Inside a vehicle's drive wheel, one rotating body joins the tyred rim, two bearings and an internal gear ring. Distances are from the wheel's mid-plane.

- Two ball bearings, 130 mm outside and 18 mm wide, with inner faces 9 mm each side. Their outer rings turn under a steady load of 14.7 kN in all. They have extra internal clearance.
- Gear ring between them: 122.06 mm outside and 16 mm wide, with a 114 mm rebate over its last 2 mm on one side and a 6 mm keyway. Torque up to 165 N m.
- Rim: 143 mm bore, 70 mm wide, opened to 149 mm over the last 6 mm at one end. It must come off in a press.
- A seal carrier is pressed in behind each bearing, up to 32 mm out; its flange, 142.5 mm across, lies on the hub's end.
- Oil inside, indoor floors outside.
- 600 a year.

Everything is concentric, so the hub is one turned ring of C45, with its fits ground and its outside zinc plated.

Because the outer rings turn under the load, they would creep in a loose seat. Both seats are therefore ground to 129.97 mm, a 0.03 mm press. Each runs from 9 mm to the end face at 32 mm, which leaves room behind the bearing for the seal carrier.

Between the seats a 122 mm bore takes the gear ring with 0.06 mm of press. It stops against a lip of 116 mm bore, 6 mm from the mid-plane, and the ring's 114 mm rebate passes inside that lip. A 6 mm keyway backs up the press: 165 N m / 0.061 m = 2.7 kN.

Outside, 143.09 mm gives the rim a 0.09 mm press fit. A 148 mm collar, 3 mm wide, stops the rim and hides in its recess. The wall over the bearings is 6.5 mm.

The part in CadQuery (millimetres):

```python
"""Hub."""

import math
import cadquery as cq

EDGE = 0.5
KEYWAY = {4: (2.5, 1.8), 5: (3, 2.3), 6: (3.5, 2.8)}
RIM_BORE = 143
RIM_PRESS, HUB_END, HUB_LIP_D, HUB_LIP_W, HUB_LAND = 0.09, 32, 148, 3, 9
WHEEL_BEARING = (95, 130, 18)
WHEEL_BEARING_PRESS = 0.03
ANNULUS_OD = 122
ANNULUS_KEY = 6
ANNULUS_STOP = -6
ANNULUS_STOP_D = 116


def chamfered(profile):
    """A turned outline of (diameter, z) corners; a third number chamfers that corner."""
    out = []
    for k, (d, z, *size) in enumerate(profile):
        for other in (profile[k - 1], profile[(k + 1) % len(profile)]) if size else ():
            part = size[0] / math.hypot((other[0] - d) / 2, other[1] - z)
            out.append((d + (other[0] - d) * part, z + (other[1] - z) * part))
        out += [] if size else [(d, z)]
    return out


def half_section(profile):
    return cq.Workplane("XZ").polyline([(d / 2, z) for d, z in chamfered(profile)]).close()


HUB_STOP = HUB_END - HUB_LIP_W
HUB_OD = RIM_BORE + RIM_PRESS
HUB_SEAT = WHEEL_BEARING[1] - WHEEL_BEARING_PRESS
HUB = [(HUB_SEAT, -HUB_END, EDGE), (HUB_OD, -HUB_END, EDGE), (HUB_OD, HUB_STOP), (HUB_LIP_D, HUB_STOP), (HUB_LIP_D, HUB_END, EDGE), (HUB_SEAT, HUB_END, EDGE), (HUB_SEAT, HUB_LAND),
       (ANNULUS_OD, HUB_LAND, EDGE), (ANNULUS_OD, ANNULUS_STOP), (ANNULUS_STOP_D, ANNULUS_STOP), (ANNULUS_STOP_D, -HUB_LAND, EDGE), (HUB_SEAT, -HUB_LAND)]

keyway = cq.Workplane("XY").box(
    ANNULUS_OD / 2 + KEYWAY[ANNULUS_KEY][1], ANNULUS_KEY, 2 * HUB_LAND, centered=(False, True, True)
)
hub = half_section(HUB).revolve(360, (0, 0), (0, 1)).cut(keyway)

result = hub
```
